Each leg of a survey drone ends in a fitting that joins its strut to the skid. The skid is a 16 mm tube that runs straight through, fore and aft. The strut is a 22 mm tube, square to the skid; its end is 11 mm from the skid's axis, and it has a 3.1 mm cross hole, fore and aft, 30 mm from that axis. The leg leans 26° outward, and a hard landing pushes up on the skid with 130 N. Rubber caps of 23 mm diameter at the skid's ends should touch the ground first. Expect wet grass and grit. The yearly need is 200.

Two tubes crossing at a right angle make a shape with two deep bores, which powder printing in PA12 gives directly at 200 a year.

The landing force splits into 117 N along the strut and 57 N across it. The crosswise part makes 57 N × 45 mm = 2.6 N·m at the mouth of the socket, so the strut sits 34 mm deep, where the couple is only about 75 N. The socket is 27 mm across, with 2.4 mm of wall. The skid's sleeve is 48 mm long and tapers from 22 mm to 19 mm at its ends. At 22 mm it stays inside the 23 mm caps, so the rubber lands first.

Both bores are 0.2 mm over the tubes for adhesive. A 3.2 mm hole takes a pin through the strut, which keeps the skid square. An 8 mm web fills the corners between the two barrels.

The model, in CadQuery:

```python
"""Skid tee."""

import cadquery as cq

GLUE_GAP = 0.2  # bonded seat, on the diameter
LEAD_IN = 0.5
M3 = 3
SKID_AT = -288
STRUT_D = 22
SKID_D = 16
STRUT_PINS = (-73, -258)
TEE_TOP, TEE_D, TEE_LONG, STRUT_END = -243, 27, 48, -277

top, half = TEE_TOP - SKID_AT, TEE_LONG / 2

skid_sleeve = (
    cq.Workplane("XZ")
    .polyline([
        (-half, 0),
        (-half, (SKID_D + 3) / 2),
        (10 - half, (SKID_D + 6) / 2),
        (half - 10, (SKID_D + 6) / 2),
        (half, (SKID_D + 3) / 2),
        (half, 0),
    ])
    .close()
    .revolve(360, (0, 0, 0), (1, 0, 0))
)
strut_sleeve = (
    cq.Workplane("XZ")
    .polyline([
        (0, 0),
        ((SKID_D + 4) / 2, 0),
        (TEE_D / 2, 12),
        (TEE_D / 2, top - 1),
        (TEE_D / 2 - 1, top),
        (0, top),
    ])
    .close()
    .revolve(360, (0, 0, 0), (0, 1, 0))
)
web = (
    cq.Workplane("XZ")
    .polyline([(-21, 6), (21, 6), (12, 19), (-12, 19)])
    .close()
    .extrude(4, both=True)
)
part = skid_sleeve.union(strut_sleeve).union(web)

# flat-bottomed strut seat with a lead-in
part = part.faces(">Z").workplane(origin=(0, 0, top)).hole(STRUT_D + GLUE_GAP, TEE_TOP - STRUT_END)
part = part.faces(">Z").edges(cq.selectors.RadiusNthSelector(0)).chamfer(LEAD_IN)

# skid bore, with its lead-in at the front
part = part.faces(">X").workplane(origin=(half, 0, 0)).hole(SKID_D + GLUE_GAP)
part = part.faces(">X").edges(cq.selectors.RadiusNthSelector(0)).chamfer(LEAD_IN)

pin = (
    cq.Workplane("YZ")
    .center(0, STRUT_PINS[1] - SKID_AT)
    .circle((M3 + GLUE_GAP) / 2)
    .extrude(TEE_D, both=True)
)

result = part.cut(pin)
```
